A gearmotor swings the thumb of a robotic hand through a pair of spur gears. The small gear on the motor shaft is wanted. Heights are from the motor's face.

- Mating wheel: 40 teeth, module 0.5, 20° pressure angle, 16 mm away, with its teeth between 6.3 and 10.3 mm.
- Motor shaft: 4 mm, with a flat 0.5 mm deep from 2 mm upward. It runs on above the gear to a position sensor.
- The gear is fixed to the motor first, and both then go up through a 14 mm hole.
- Free height: 2 to 11 mm.
- Torque: 0.36 N m, with peaks of 0.6 N m, in both directions.
- The motor must stay reusable if the gear is changed.
- Five a year, greased, indoors.

The 16 mm centre distance at module 0.5 allows 64 teeth in all, so this gear has 24. Its tip diameter is 13 mm, which passes the 14 mm hole with 0.5 mm all round.

The teeth are 4.4 mm wide and overlap the wheel by 0.2 mm at each end, so a small error in height costs no contact. At the peak the tooth force is 0.6 / 0.006 = 100 N, and bending is about 100 / (4 × 0.5 × 0.34) = 147 MPa. Pre-hardened 42CrMo4 carries that without heat treatment after hobbing.

Below the teeth is a 9 mm hub with an M2.5 set screw on the shaft's flat. From the flat to the hub's surface is 3 mm, so a 3 mm screw ends flush and cannot catch in the hole. The 4 mm bore runs right through for the sensor, and the screw lets the gear come off again.

CAD program (build123d, mm):

```python
"""Pinion."""

import cmath
import math
from build123d import *

DECK_TOP = 11
SHAFT_D = 4
MODULE = 0.5
PINION_TEETH = 24
BACKLASH = 0.05
GEAR_Z = 6.3
GEAR_W = 4
PINION_HUB = 9
PINION_FOOT = 2.3
COARSE = {1.6: 0.35, 2: 0.4, 2.5: 0.45, 3: 0.5, 4: 0.7, 6: 1}
Y = Vector(0, 1, 0)
Z = Vector(0, 0, 1)


def pair(point):
    return point.real, point.imag


def facing(at, normal):
    return Plane(at, z_dir=normal).location


def outline(corners):
    """A polygon through (x, y) or (x, y, radius)."""
    with BuildSketch() as sketch:
        points = [c[:2] for c in corners]
        area = sum(a[0] * b[1] - a[1] * b[0] for a, b in zip(points, points[1:] + points[:1]))
        Polygon(*(points if area > 0 else points[::-1]), align=None)
        for corner in (c for c in corners if c[2:] and c[2]):
            fillet(sketch.vertices().sort_by_distance((*corner[:2], 0))[0], corner[2])
    return sketch.sketch


def hole(points, along, d, depth, mouth=0.0, far=0.0, point=False):
    """Holes from points along a direction, with chamfers at the mouth and the far end, or with the drill's point."""
    r = d / 2
    end = [(r + far, -depth), (r, far - depth)] if far else [(r, -depth)]
    start = [(r, -mouth), (r + mouth, 0), (r + mouth, 0.2), (0, 0.2)] if mouth else [(r, 0.2), (0, 0.2)]
    section = Face(Wire.make_polygon([(x, 0, z) for x, z in [(0, -depth - 0.6 * r * point), *end, *start]]))
    with Locations(*[facing(p, -along) for p in points]):
        add(Solid.revolve(section, 360, Axis.Z), mode=Mode.SUBTRACT)


def tapped(points, along, d, depth, through=False):
    pitch = COARSE[d]
    if not through:
        hole(points, along, d - pitch, depth + 2 * pitch, point=True)
    hole(points, along, d, depth)


def turned(profile):
    """Revolves (diameter, z) corners about the z axis."""
    revolve(Plane.XZ * outline([(d / 2, z) for d, z in profile]), Axis.Z)


def gear_outline(teeth):
    pitch, pressure = MODULE * teeth / 2, math.radians(20)
    base, root, top = pitch * math.cos(pressure), pitch - 1.25 * MODULE, pitch + MODULE
    involute = lambda angle: math.tan(angle) - angle
    half = lambda r: (math.pi * MODULE - BACKLASH) / (4 * pitch) + involute(pressure) - involute(math.acos(min(base / r, 1)))
    with BuildSketch() as sketch:
        with BuildLine():
            for k in range(teeth):
                at = lambda r, side, n=k: pair(cmath.rect(r, 2 * math.pi * n / teeth + side * half(r)))
                ThreePointArc(at(root, -1), at(pitch, -1), at(top, -1))
                Line(at(top, -1), at(top, 1))
                ThreePointArc(at(top, 1), at(pitch, 1), at(root, 1))
                Line(at(root, 1), at(root, -1, k + 1))
        make_face()
    return sketch.sketch


PINION_SET_SCREW, PINION_TEETH_Z = (PINION_FOOT + GEAR_Z) / 2, (GEAR_Z - 0.2, GEAR_Z + GEAR_W + 0.2)

with BuildPart() as pinion:
    extrude(Plane.XY.offset(PINION_TEETH_Z[0]) * gear_outline(PINION_TEETH), PINION_TEETH_Z[1] - PINION_TEETH_Z[0])
    turned([(0, PINION_FOOT), (PINION_HUB - 0.6, PINION_FOOT), (PINION_HUB, PINION_FOOT + 0.3), (PINION_HUB, GEAR_Z), (0, GEAR_Z)])
    hole([(0, 0, PINION_FOOT)], Z, SHAFT_D, DECK_TOP, 0.3)
    tapped([(0, PINION_HUB / 2, PINION_SET_SCREW)], -Y, 2.5, PINION_HUB / 2, through=True)

result = pinion.part
```
